- Frame of a mini servo: holds motor, sensor, gear pins and lower output bearing in line.
- Datum: middle of the underside; y toward the lead, z up. Covers meet it at z 2.3 and 16; outline 35.5 × 15 mm.
- Motor Ø12 × 12 at y −9.85; sensor Ø11 × 4.5 at y 6.4, shaft Ø2. Front faces at z 13.1, each with a Ø3 × 0.6 bush. The sensor has a flat 4.6 mm from its axis, toward the motor, and is held by a 1.6 mm tapping screw at y 13.7.
- Pins: Ø1.5 at y −2.6, from z 11, 47 N; Ø1.2 at y −9.85, from z 16, 20 N.
- Bearing 4 × 8 × 2 at y 6.4, underside z 15.25; 101 N.
- Gear Ø12.8 on the Ø1.5 pin, z 13.95–14.95, meshes with the motor pinion (Ø2.9, top z 15.1).
- Gear over the motor: hollow Ø5.0, up to z 18.05; its wheel is Ø12.1, underside z 15.25.
- Output wheel Ø12.9 round the bearing, underside z 15.45.
- Side mounting: M3 screws at y ±21.85, z 10.8, ±2 mm.
- Four 1.6 mm screws pass through at (±5.8, ±16.05).
- Control board 12.8 × 17 × 0.8 at y 5.8, z 2.3–3.1; foam on the bottom cover presses it up against this piece.
- Strain relief of the lead: neck 4.2 wide × 2.2 high, through the end wall at z 3.7, squeezed to 1.8 between this piece and the bottom cover.
- Yearly need: 20,000.

Every centre distance depends on this piece, so all seats belong in one moulding. Glass-filled nylon gives the stiffness. Two side slides form the long sides with their slotted lugs.

A 0.8 mm deck fits between the motor's face and the first gear. Bores of 3.01 mm centre both bushes, so glue in the motor pocket sets no gear distance. Above the motor a 4.6 mm tower hoods the pinion, opens toward the gear, and holds the smaller pin over 2 mm. It fits inside the hollow gear.

The bearing presses onto a 4.04 mm post, bored 2.2 mm for the sensor shaft. As a plain tube at the deck it sees 101 × 2.35 / 5.9 = 40 MPa. Tower and post stand on 8 mm feet ribbed to three walls, cut back where the gear goes in. The lug slots, 3.2 × 7.8 mm, give 2.4 mm of adjustment each way.

The model, in build123d:

```python
"""Middle case."""

from collections import namedtuple
from math import radians, tan
from build123d import *

LENGTH = 35.5
WIDTH = 15
CORNER_R = 1.5
LOW_SEAM, SEAM = 2.3, 16
DRAFT = 0.6
WALL = 0.85
DECK = 0.8
DECK_Z = 13.9
RIB, INSIDE_R = 0.8, 0.3
LIP, LIP_PLAY, LIP_L = 0.8, 0.05, 1.5  # the lips that locate the covers
LEAD_IN = 0.3
SMALL_LEAD_IN = 0.15
PRESS, SLIP, END_PLAY = 0.04, 0.02, 0.05
SLOPE = tan(radians(DRAFT))
ROOM_X, ROOM_Y = WIDTH / 2 - WALL, LENGTH / 2 - WALL
UNDER_DECK = DECK_Z - DECK
EDGE_R = 0.2
LUG_SPAN, LUGS_W, LUG_Z, LUG_T, LUG_CHAMFER = 50.6, 14.7, 5.8, 1.9, 1
SLOT_W, SLOT_L, SLOT_PITCH, SLOT_Z = 3.2, 7.8, 43.7, 10.8
SCREW_X, SCREW_Y = 5.8, 16.05
SCREW_HOLE_D = 1.7
PILOT_D = 1.3
COLUMN_R = 1.7
Mesh = namedtuple("Mesh", "module pinion wheel centres face shift thicker backlash")
PIN_CENTRES, OUTPUT_CENTRES = 7.25, 9
MESH_1 = Mesh(0.3, 7, 42, PIN_CENTRES, 0.9, 0.35, 0.15, 0.04)  # 4.3 N at stall
ADDENDUM = 0.95
GEAR_GAP = 0.3
HUB_H = 0.1
MIDDLE_PIN_D, MIDDLE_PIN_L, END_PIN_D, END_PIN_L = 1.5, 16, 1.2, 11
PIN_PRESS = 0.01
PIN_TOP_Z = 27
MIDDLE_BOSS_D = 4
TOWER_D, TOWER_Z, TOWER_FOOT_D, HOOD_D = 4.6, 18, 8, 2.6  # carries the end pin over the motor pinion
OUTPUT_Y = 6.4
MIDDLE_Y = OUTPUT_Y - OUTPUT_CENTRES
MOTOR_Y = MIDDLE_Y - PIN_CENTRES
WHEEL_1_Z = DECK_Z + END_PLAY + HUB_H
WHEEL_2_Z = HOOD_Z = LOWER_BEARING_Z = WHEEL_1_Z + MESH_1.face + GEAR_GAP
LOWER_BEARING = (4, 8, 2)
POST_SHOULDER_D, POST_FLAT, POST_FOOT_D = 5, 1.2, 8  # shoulder and foot are cut back to let the first gear in
FIRST_GEAR_SLIDE = 0.52  # it goes in this far toward the post, and then slides under the tower's hood
MOTOR_D = 12
MOTOR_PLAY = 0.06
PILOT_BUSH_D, PILOT_BUSH_H, PILOT_PLAY = 3, 0.6, 0.01  # motor and potentiometer are centred in the deck by their bushes
SADDLE_W, SADDLE_DEPTH, BULKHEAD_T, BULKHEAD_DEPTH = 4, 7, 1.8, 4
POT_D, POT_H, POT_FLAT, POT_PLAY, POT_SEAT_DEPTH = 11, 4.5, 4.6, 0.1, 3
POT_SHAFT_D = 2
POT_SCREW_Y = OUTPUT_Y + 7.3
POT_BOSS_D = 3.5
BOARD_W = 12.8
BOARD_T = 0.8
BOARD_Z = 2.3
BOARD_RIBS_Y, BOARD_GRIP = (-1, 12.2), 0.6
LEAD_Z = 3.7
NECK_W = 4.2
NOTCH_GAP = 1.8  # case and cover squeeze the neck 18%, so that it grips the lead
CORNERS = [(sx * SCREW_X, sy * SCREW_Y) for sx in (-1, 1) for sy in (-1, 1)]
STANDING = (Align.CENTER, Align.CENTER, Align.MIN)
HANGING = (Align.CENTER, Align.CENTER, Align.MAX)


def outline(plane, *points):
    with BuildSketch(plane) as sketch:
        with BuildLine():
            Polyline(*points, close=True)
        make_face()
    return sketch.sketch


def half_section(*points, y=0):
    """Radius and height of a round feature about the upright axis at y."""
    return outline(Plane.XZ.offset(-y), *points)


def upright(y):
    return Axis((0, y, 0), (0, 0, 1))


def bore(d, mouth, end, lead_in=LEAD_IN, y=0):
    """Half section of a bore with a lead-in at its mouth."""
    step = lead_in if end > mouth else -lead_in
    return half_section((0, mouth), (d / 2 + lead_in, mouth), (d / 2, mouth + step), (d / 2, end), (0, end), y=y)


def room(z, column_r=COLUMN_R):
    """The inside of the case at a seam, with a column for the screw in each corner."""
    with BuildSketch(Plane.XY.offset(z)) as sketch:
        Rectangle(2 * ROOM_X, 2 * ROOM_Y)
        with GridLocations(2 * (SCREW_X + column_r), 2 * (SCREW_Y + column_r), 2, 2):
            RectangleRounded(4 * column_r, 4 * column_r, column_r, mode=Mode.SUBTRACT)
        fillet([v for v in sketch.vertices() if abs(v.X) > ROOM_X - SLIP or abs(v.Y) > ROOM_Y - SLIP], INSIDE_R)
    return sketch.sketch


def core(z, top):
    """The room from a seam up, narrowing with the draft."""
    with BuildPart() as part:
        extrude(room(z), amount=top - z)
        draft(part.faces().filter_by(Axis.Z, reverse=True), Plane.XY.offset(z), DRAFT)
        fillet(part.edges().group_by(Axis.Z)[-1], INSIDE_R / 2)
    return part.part


def flatted(z, d, flat):
    """A round section with a flat toward the motor end."""
    with BuildSketch(Plane.XY.offset(z)) as sketch:
        Circle(d / 2)
        with Locations((0, flat - d / 2)):
            Rectangle(d, d, align=(Align.CENTER, Align.MAX), mode=Mode.SUBTRACT)
    return sketch.sketch


def wheel_shift(mesh):
    return mesh.centres / mesh.module - (mesh.pinion + mesh.wheel) / 2 - mesh.shift


def wheel_tip_d(mesh):
    return mesh.module * (mesh.wheel + 2 * (ADDENDUM + wheel_shift(mesh)))


height, end = SEAM - LOW_SEAM, LENGTH / 2
lug_x, lug_lean = LUGS_W / 2 - LUG_T, (SEAM - LUG_Z) * SLOPE
post_r, post_top = (LOWER_BEARING[0] + PRESS) / 2, LOWER_BEARING_Z + LOWER_BEARING[2]
middle_pin_z, end_pin_z = PIN_TOP_Z - MIDDLE_PIN_L, PIN_TOP_Z - END_PIN_L
with BuildPart() as lugs:
    with BuildSketch(Plane.YZ) as side:
        with Locations((0, (LUG_Z + SEAM) / 2)):
            Rectangle(LUG_SPAN, SEAM - LUG_Z)
        chamfer(side.vertices(), LUG_CHAMFER)
        with Locations((-SLOT_PITCH / 2, SLOT_Z), (SLOT_PITCH / 2, SLOT_Z)):
            SlotOverall(SLOT_L, SLOT_W, rotation=90, mode=Mode.SUBTRACT)
    extrude(amount=LUGS_W / 2, both=True)
    extrude(outline(Plane.XZ, (-lug_x, LUG_Z), (lug_x, LUG_Z), (lug_x + lug_lean, SEAM), (-lug_x - lug_lean, SEAM)),
            amount=LUG_SPAN, both=True, mode=Mode.SUBTRACT)
    outer_faces = lugs.faces().sort_by(Axis.X)
    fillet([e for face in (outer_faces[0], outer_faces[-1]) for slot in face.inner_wires() for e in slot.edges()], EDGE_R)
with BuildPart() as case:
    # Shell: the long sides are flat, the ends lean in with the draft
    extrude(outline(Plane.YZ, (-end, LOW_SEAM), (end, LOW_SEAM), (end - height * SLOPE, SEAM), (height * SLOPE - end, SEAM)),
            amount=WIDTH / 2, both=True)
    fillet([e for e in case.edges() if LOW_SEAM + 1 < e.center().Z < SEAM - 1], CORNER_R)
    add(lugs.part)
    add(core(LOW_SEAM, UNDER_DECK), mode=Mode.SUBTRACT)
    # Motor pocket: two saddles, a rib and a bulkhead, which also backs the middle pin's boss
    below = Plane.XY.offset(UNDER_DECK)
    with BuildSketch(below):
        with Locations((0, MOTOR_Y)):
            Rectangle(WIDTH - WALL, SADDLE_W)
            Rectangle(RIB + 2 * SADDLE_DEPTH * SLOPE, MOTOR_Y + end - WALL / 2, align=(Align.CENTER, Align.MAX))
    extrude(amount=-SADDLE_DEPTH, taper=DRAFT)
    with BuildSketch(below):
        with Locations((0, MOTOR_Y + MOTOR_D / 2 + BULKHEAD_T / 3)):
            Rectangle(WIDTH - WALL, BULKHEAD_T)
    extrude(amount=-BULKHEAD_DEPTH, taper=DRAFT)
    revolve(half_section((0, UNDER_DECK), (MIDDLE_BOSS_D / 2, UNDER_DECK), (MIDDLE_BOSS_D / 2, middle_pin_z - RIB), (0, middle_pin_z - RIB),
                         y=MIDDLE_Y), upright(MIDDLE_Y))
    pocket_r, mouth_z = (MOTOR_D + MOTOR_PLAY) / 2, UNDER_DECK - SADDLE_DEPTH
    mouth_r = pocket_r + (SADDLE_DEPTH - LEAD_IN) * SLOPE
    revolve(half_section((0, UNDER_DECK), (pocket_r, UNDER_DECK), (mouth_r, mouth_z + LEAD_IN), (mouth_r + SMALL_LEAD_IN, mouth_z), (0, mouth_z),
                         y=MOTOR_Y), upright(MOTOR_Y), mode=Mode.SUBTRACT)
    # Potentiometer seat: two ribs, a key for its flat, and the boss of its screw
    with BuildSketch(below):
        with Locations((0, OUTPUT_Y)):
            Rectangle(WIDTH - WALL, RIB + POT_PLAY)
        with Locations((0, OUTPUT_Y - POT_FLAT - POT_PLAY / 2 - RIB / 2)):
            Rectangle(WIDTH - WALL, RIB + POT_PLAY)
    extrude(amount=-POT_SEAT_DEPTH, taper=DRAFT)
    with BuildSketch(below):
        with Locations((0, POT_SCREW_Y)):
            Circle(POT_BOSS_D / 2)
            Rectangle(RIB + POT_PLAY, end - WALL / 2 - POT_SCREW_Y, align=(Align.CENTER, Align.MIN))
    extrude(amount=POT_PLAY - POT_H, taper=DRAFT)
    with BuildSketch(below):
        with Locations((0, OUTPUT_Y)):
            add(flatted(0, POT_D + POT_PLAY, POT_D / 2 - POT_FLAT))
    extrude(amount=-POT_H, taper=-DRAFT, mode=Mode.SUBTRACT)
    revolve(bore(PILOT_D, UNDER_DECK - POT_H + POT_PLAY, UNDER_DECK, SMALL_LEAD_IN, POT_SCREW_Y), upright(POT_SCREW_Y), mode=Mode.SUBTRACT)
    # Four ribs that bear on the board
    rib_h = UNDER_DECK - BOARD_Z - BOARD_T
    with BuildSketch(below):
        with Locations(*[(side * (BOARD_W / 2 - BOARD_GRIP / 4), y) for side in (-1, 1) for y in BOARD_RIBS_Y]):
            Rectangle(2 * BOARD_GRIP, RIB + 2 * rib_h * SLOPE)
    extrude(amount=-rib_h, taper=DRAFT)
    # The well above the deck, which leaves the leaning ends their wall, and a foot under each lip
    end_lips = GridLocations(2 * (SCREW_X - COLUMN_R - LIP_PLAY) - LIP_L, 2 * (ROOM_Y - LIP_PLAY) - LIP, 2, 2)
    side_lips = GridLocations(2 * (ROOM_X - LIP_PLAY) - LIP, 2 * (SCREW_Y - COLUMN_R - INSIDE_R) - LIP_L, 2, 2)
    with BuildSketch(Plane.XY.offset(DECK_Z)):
        add(room(0))
        Rectangle(WIDTH, 2 * (ROOM_Y - height * SLOPE), mode=Mode.INTERSECT)
        with Locations(*end_lips):
            Rectangle(LIP_L + 4 * LIP_PLAY, LIP + 4 * LIP_PLAY, mode=Mode.SUBTRACT)
        with Locations(*side_lips):
            Rectangle(LIP + 4 * LIP_PLAY, LIP_L + 4 * LIP_PLAY, mode=Mode.SUBTRACT)
        with GridLocations(2 * ROOM_X, 2 * SCREW_Y, 2, 2):
            Rectangle(2 * (LIP + 3 * LIP_PLAY), 2 * (COLUMN_R + LIP), mode=Mode.SUBTRACT)
    extrude(amount=SEAM - DECK_Z, mode=Mode.SUBTRACT)
    # Eight lips that locate the top cover, clear of the wheels
    with BuildSketch(Plane.XY.offset(SEAM)):
        with Locations(*end_lips):
            RectangleRounded(LIP_L, LIP, INSIDE_R)
        with Locations(*side_lips):
            RectangleRounded(LIP, LIP_L, INSIDE_R)
    extrude(amount=LIP)
    chamfer(case.edges().group_by(Axis.Z)[-1], SMALL_LEAD_IN)
    # The tower's foot, ribbed to three walls under the second wheel
    wheel_room = wheel_tip_d(MESH_1) / 2 + GEAR_GAP
    with BuildSketch(Plane.XY.offset(DECK_Z)):
        with Locations((0, MOTOR_Y)):
            Circle(TOWER_FOOT_D / 2)
            Rectangle(WIDTH - WALL, 2 * RIB)
            Rectangle(2 * RIB, MOTOR_Y + end - WALL / 2, align=(Align.CENTER, Align.MAX))
        with Locations((0, MIDDLE_Y)):
            Circle(wheel_room, mode=Mode.SUBTRACT)
    extrude(amount=WHEEL_2_Z - GEAR_GAP - DECK_Z)
    # Tower over the motor pinion, open toward the first gear; its bore centres the motor's bush
    with BuildSketch(Plane.XY.offset(DECK_Z)):
        with Locations((0, MOTOR_Y)):
            Circle(TOWER_D / 2)
        with Locations((0, MIDDLE_Y)):
            Circle(wheel_room + END_PLAY, mode=Mode.SUBTRACT)
        with Locations((0, MOTOR_Y)):
            Circle(HOOD_D / 2)
    extrude(amount=TOWER_Z - DECK_Z, taper=DRAFT)
    revolve(bore(PILOT_BUSH_D + PILOT_PLAY, UNDER_DECK, HOOD_Z, SMALL_LEAD_IN, MOTOR_Y), upright(MOTOR_Y), mode=Mode.SUBTRACT)
    # The post's foot, ribbed to three walls under the output wheel
    with BuildSketch(Plane.XY.offset(DECK_Z)):
        with Locations((0, OUTPUT_Y)):
            Circle(POST_FOOT_D / 2)
            Rectangle(WIDTH - WALL, 2 * RIB)
            Rectangle(2 * RIB, end - WALL / 2 - OUTPUT_Y, align=(Align.CENTER, Align.MIN))
        with Locations((0, MIDDLE_Y)):
            Circle(wheel_room + FIRST_GEAR_SLIDE, mode=Mode.SUBTRACT)
    extrude(amount=LOWER_BEARING_Z - GEAR_GAP - DECK_Z)
    # Hollow post for the lower bearing, round the potentiometer's shaft
    with BuildSketch(Plane.XY.offset(DECK_Z)):
        with Locations((0, OUTPUT_Y)):
            add(flatted(0, POST_SHOULDER_D, POST_SHOULDER_D / 2 - POST_FLAT))
    extrude(amount=LOWER_BEARING_Z - DECK_Z)
    revolve(half_section((0, DECK_Z), (post_r, DECK_Z), (post_r, post_top - LEAD_IN), (post_r - SMALL_LEAD_IN, post_top), (0, post_top),
                         y=OUTPUT_Y), upright(OUTPUT_Y))
    revolve(bore(POT_SHAFT_D + 2 * POT_PLAY, UNDER_DECK, post_top, y=OUTPUT_Y), upright(OUTPUT_Y), mode=Mode.SUBTRACT)
    revolve(bore(PILOT_BUSH_D + PILOT_PLAY, UNDER_DECK, UNDER_DECK + PILOT_BUSH_H + POT_PLAY, SMALL_LEAD_IN, OUTPUT_Y), upright(OUTPUT_Y),
            mode=Mode.SUBTRACT)
    # Pin sockets, screw holes that taper to the middle, and the notch for the strain relief
    revolve(bore(MIDDLE_PIN_D - PIN_PRESS, DECK_Z, middle_pin_z, SMALL_LEAD_IN, MIDDLE_Y), upright(MIDDLE_Y), mode=Mode.SUBTRACT)
    revolve(bore(END_PIN_D - PIN_PRESS, TOWER_Z, end_pin_z, SMALL_LEAD_IN, MOTOR_Y), upright(MOTOR_Y), mode=Mode.SUBTRACT)
    waist, mouth = SCREW_HOLE_D / 2, SCREW_HOLE_D / 2 + height / 2 * SLOPE
    with Locations(*[(x, y, LOW_SEAM + height / 2) for x, y in CORNERS]):
        Cone(waist, mouth, height / 2, align=STANDING, mode=Mode.SUBTRACT)
        Cone(mouth, waist, height / 2, align=HANGING, mode=Mode.SUBTRACT)
    with Locations((0, end, LOW_SEAM)):
        Box(NECK_W, 4 * WALL, LEAD_Z + NOTCH_GAP / 2 - LOW_SEAM, align=STANDING, mode=Mode.SUBTRACT)

result = case.part
```
